- Closes the mouth of a stator slot, so that no wire can reach the rotor.
- Datum: motor axis.
- The mouth is 3 mm wide. Behind it a 0.5 mm liner covers the tooth tips, with its inner face at radius 28.4, where the lined slot is 6.9 wide with small corner radii.
- The coils begin at radius 29.9.
- The liner is 66.5 long and stands 2.5 out of the iron at each end.
- Fitted lengthwise after winding, then held by impregnating resin.
- Class F, 155 °C.
- 12 slots a motor: 240,000 a year.

A flat strip is enough here, since the tooth tips back it and resin fixes it.

- Material: PPSU sheet. It insulates, keeps its stiffness in the heat and takes a steel-rule die, which is cheap tooling for a plain outline.
- Thickness: 1 mm, in a radial room of 1.5 mm. It slides in past the finished coils without scraping the enamel.
- Width: 6.3 mm. That leaves 0.3 mm each side in the lined slot and covers the mouth by 1.65 mm on both sides, so the strip cannot drop through or leave a gap for a wire.
- Length: 66.5 mm, the same as the liner, so the insulation has no step where it leaves the iron.
- Corners: 1 mm radius, to find the way in.

The model, in CadQuery:

```python
"""Slot wedge, drawn about its own middle: X runs along the motor axis, Z outward, and z = 0 lies on the liner at radius 28.4."""

import cadquery as cq

STACK_Z0, STACK_Z1 = 29.5, 87
SHEET = 0.5                     # with its varnish; each stack is made up to its length within half a sheet
SPIGOT_SHEETS = 4
IRON_Z0, IRON_Z1 = STACK_Z0 - SPIGOT_SHEETS * SHEET, STACK_Z1 + SPIGOT_SHEETS * SHEET
IRON_L = IRON_Z1 - IRON_Z0
WEDGE_T = 1
WEDGE_W = 6.3
WEDGE_CORNER = 1
CUFF = 2.5                      # the liner stands out past the iron at both ends
LINER_L = IRON_L + 2 * CUFF

result = (
    cq.Workplane("XY")
    .rect(LINER_L, WEDGE_W)
    .extrude(WEDGE_T)
    .edges("|Z")
    .fillet(WEDGE_CORNER)
)
```
